We need the upright support inside a floating ball that opens at its equator. It carries the batteries and clamps the camera. Datum: centre of the lower half, z up, seam at z = 0.

- Lower cavity: radius 105 mm, with a socket 28.2 x 25.2 mm (x, y) down to z = -107.1.
- Upper cavity: radius 105 about z = 0.5, lowered on by hand.
- Camera in the upper half: 29.5 mm square, its back at z = 93.5 when shut. It needs about 10 N on its back, and may arrive 2 mm or 9 degrees off. Bosses on its two y sides stay free.
- Battery holder: 32 wide (x), 30 thick, 58 tall, centred at z = -6, removable.
- Loads: 30 N on average from the holder along y in a knock, 60 at the peak; 25 N down on the top while closing.
- At most 15 g; one piece.

A slab of 20 g/l polystyrene foam, 25 mm thick and 170 wide, comes to 14.5 g. Everything in it is a through cut, so it is routed flat, with a small cutter finishing the inside corners from both faces.

Foot and shoulders are arcs of 104.25 mm radius, which puts the slab's edges on the 105 mm cavities. A 28 mm tenon drops into the socket. At the top, a saddle 29 mm wide has its floor at z = 94, so it presses 0.5 mm into the camera's back. Its 5 mm cheeks grip the sides, and 30 degree flanks above them open to 34 mm to catch a camera that arrives askew. The saddle is open along y, where the bosses are.

The pocket, 31.5 x 59 mm, squeezes the holder's width and leaves 1 mm in height. Beside it 2 x 69.25 mm of foam remains. With both ends only propped, 30 N gives 0.09 MPa there and the 60 N peak 0.18. Such foam breaks at about 0.2, so the peak comes within about a tenth of that. The peak sets the slab's width: 100 mm would leave only 2 x 34.25 mm, which the peak can crack, as it gives 0.36 MPa there, 1.8 times too much. The leads must go round its edges, where 20 mm stays free at the seam.

CAD program (build123d, mm):

```python
"""Block."""

import math
from build123d import *

BALL_R = 125
WALL = 20
CAVITY_R = BALL_R - WALL
BAND_T = 0.5
BLOCK_W, BLOCK_T = 170, 25  # the width keeps the foam beside the pocket from cracking in a knock
BLOCK_R = math.sqrt(CAVITY_R**2 - (BLOCK_T / 2) ** 2)  # of foot and shoulders, whose edges lie on the cavity
TENON_W, TENON_Z = 28, -107  # stands in a mortise in the battery half, which locates and clocks the block
SADDLE_W, SADDLE_Z, CHEEK_H = 29, 94, 5  # its floor is pressed 0.5 onto the camera's back, with about 10 N
SADDLE_LEAD_IN = 30  # degrees; it finds a camera that is 2 mm or 9 degrees off
POCKET_W, POCKET_H = 31.5, 59  # squeezes the holder's cheeks and takes its length with 1 of play
PACK_Z = -6  # the pack lies under the seam, against the camera's weight
CUTTER_R = 1.8  # inside corners of pocket and tenon, and reliefs in those of the saddle


def block_outline(corner_r):
    """The block's face with tenon, saddle and pocket, whose inside corners have this radius."""
    side, cheek, flare = BLOCK_W / 2, SADDLE_W / 2, SADDLE_W * math.tan(math.radians(SADDLE_LEAD_IN))
    foot = -math.sqrt(BLOCK_R**2 - side**2)
    shoulder = BAND_T - foot
    with BuildSketch() as outline:
        with BuildLine():
            ThreePointArc((-side, foot), (0, -BLOCK_R), (side, foot))
            Line((side, foot), (side, shoulder))
            ThreePointArc((side, shoulder), (0, BAND_T + BLOCK_R), (-side, shoulder))
            Line((-side, shoulder), (-side, foot))
        make_face()
        Rectangle(TENON_W, -TENON_Z, align=(Align.CENTER, Align.MAX))
        fillet(outline.vertices().group_by(Axis.Y)[1], corner_r)
        with Locations((0, SADDLE_Z + SADDLE_W / 2)):
            RectangleRounded(SADDLE_W, SADDLE_W, corner_r, mode=Mode.SUBTRACT)
        with Locations((0, SADDLE_Z + CHEEK_H)):
            Polygon((-cheek, 0), (cheek, 0), (cheek + flare, SADDLE_W), (-cheek - flare, SADDLE_W), align=None, mode=Mode.SUBTRACT)
        with Locations((0, PACK_Z)):
            RectangleRounded(POCKET_W, POCKET_H, corner_r, mode=Mode.SUBTRACT)
    return outline.sketch


with BuildPart() as block:
    with BuildSketch(Plane.XZ):
        add(block_outline(CUTTER_R))
        with Locations((0, SADDLE_Z + CHEEK_H / 2)), GridLocations(SADDLE_W - 2 * CUTTER_R, 0, 2, 1):
            SlotCenterToCenter(CHEEK_H, 2 * CUTTER_R, rotation=90, mode=Mode.SUBTRACT)
    extrude(amount=BLOCK_T / 2, both=True)

result = block.part
```
